The bearing housing of a wheel balancer, a 50 mm steel tube, rests on this part, which must hold it firmly sideways and lengthways yet let it give in lift and pitch. Those two movements belong to two stiff rods with force sensors: an upright one 94 mm behind this part's middle, and a level one 73 mm above it. The part lies across the shaft on two level seats, each 50 mm along the shaft and 25 mm across, with M10 threads 85 mm apart; ribs stand 110 mm apart outside them. At worst 960 N hangs on the spindle, 273 mm in front of its middle. Held by the rods, that pushes this part lengthways with 960 x 367 / 73 = 4.8 kN. 600 a year, in damp workshops.

Stiff in its own plane and soft across it: that is a flat leaf. This one is 50 x 108 mm, 1 mm clear of each rib, and has 60 mm of free span between the seats.

Thickness settles how much lift the sensors get to see. At 3 mm, with both ends held, the leaf's stiffness is 192EI/L³, about 21 kN/mm. At 6 mm it would be eight times that and would carry force past the sensors. Lengthways, 4.8 kN is shared by two sections of 50 x 3 mm, which gives 16 MPa in shear.

The housing is welded along the middle, and the leaf's bending gathers beside that weld. This is the weak place, so the steel is S355 and the first piece should be loaded with the full 960 N. It is laser cut, with 11 mm holes for the M10 screws, and zinc plated after welding.

The model, in OpenSCAD:

```openscad
// Support. A leaf that holds the housing sideways and lengthways; it gives in lift and pitch, so that the two sensors tell the planes apart.

$fn = 96;

SIDES = [-1, 1];
CLEAR_10 = 11;  // clearance hole for M10
RIB_GAP = 110;
LEAF_W = 50;
LEAF_T = 3;
SEAT_W = 25;
CORNER_R = 4;

module leaf() {
    translate([0, 0, -LEAF_T])
        linear_extrude(height = LEAF_T)
            difference() {
                offset(r = CORNER_R)
                    offset(delta = -CORNER_R)
                        square([LEAF_W, RIB_GAP - 2], center = true);
                for (s = SIDES)
                    translate([0, s * (RIB_GAP - SEAT_W) / 2])
                        circle(d = CLEAR_10);
            }
}

leaf();
```
